The thumb rests on this piece at the top of a pipette's plunger button. Turning the button changes the volume, so a thumb that twists while it presses must not turn the button. The cap also shows the pipette's size by its colour.

The button's rim is the datum. Its top is 13.6 mm across, with an 11.1 mm bore 6.7 mm deep, which widens to 11.2 mm at the mouth. A bead narrows the bore to 10.6 mm between 4.0 and 4.3 mm down, and its underside ends at 4.5 mm. A post 5 mm across stands in the middle, its top 0.15 mm below the rim. Normal pressing is up to 10.4 N, a clumsy push 30 N. It must go on by hand and stay on through ethanol and 121 °C steam, at 20,000 a year.

What matters is friction at a small radius. The cap bears only on the post, over a disc of 1.5 mm radius. At 10.4 N and a friction of 0.3 the drag is 10.4 × 0.3 × 1 mm, about 3 N mm; on the rim, at 6 mm radius, it would be six times that. The brim therefore stays 0.3 mm above the button's rim when pressed. A 30 N push on the disc is 4 MPa.

It is moulded in PP, which takes colour, stands steam and flexes well. Two fingers about 4 mm wide reach down the bore. Their barbs stand at 5.5 mm radius and catch 0.2 mm under the bead. Above the barbs the fingers clear the bead, so the cap spins freely. A short ring under the brim centres it with 0.2 mm a side.

The top is a low dome, 13 mm across, whose crown stands 1.6 mm above the button's rim. A thumb is wider than 13 mm, so it presses on the dome's rim too. Left sharp, the rim would be a corner of about 100°, so it is rounded to 0.5 mm.

CAD program (build123d, mm):

```python
"""Colour cap. Bears on the button's middle, and spins there so that the thumb doesn't change the setting."""

from build123d import *

BRIM_R, BRIM_Z, CROWN_Z = 6.5, 0.35, 1.6
BEAD_DEPTH = 4.5
RIM_ROUND = 0.5  # the thumb overlaps the dome's rim


def section(*points):
    """A face to revolve about z, from (radius, height) points."""
    return Face(Wire.make_polygon([(r, 0, z) for r, z in points]))


with BuildPart() as cap:
    with BuildSketch(Plane.XZ) as profile:
        with BuildLine():
            Polyline((0, CROWN_Z), (0, -0.1), (1.5, -0.1), (2, BRIM_Z), (4, BRIM_Z), (4.1, -1), (5.4, -1), (5.4, BRIM_Z), (BRIM_R, BRIM_Z), (BRIM_R, 1))
            TangentArc((0, CROWN_Z), (BRIM_R, 1), tangent=(1, 0))
        make_face()
        fillet(profile.vertices().filter_by(lambda v: v.X > BRIM_R - 0.1 and v.Y > BRIM_Z + 0.1), RIM_ROUND)
    revolve(axis=Axis.Z)
    with BuildPart():  # two fingers snap under the button's bead
        revolve(section((4.2, -1), (4.26, -6.1), (5.1, -6.1), (5.5, -5), (5.5, -BEAD_DEPTH - 0.1), (5.1, -BEAD_DEPTH + 0.2), (5.15, -1)), Axis.Z)
        extrude(Face(Wire.make_polygon([(0, 2.1, 0), (0, -2.1, 0), (0, -2, -7), (0, 2, -7)])), 6, both=True, mode=Mode.INTERSECT)

result = cap.part
```
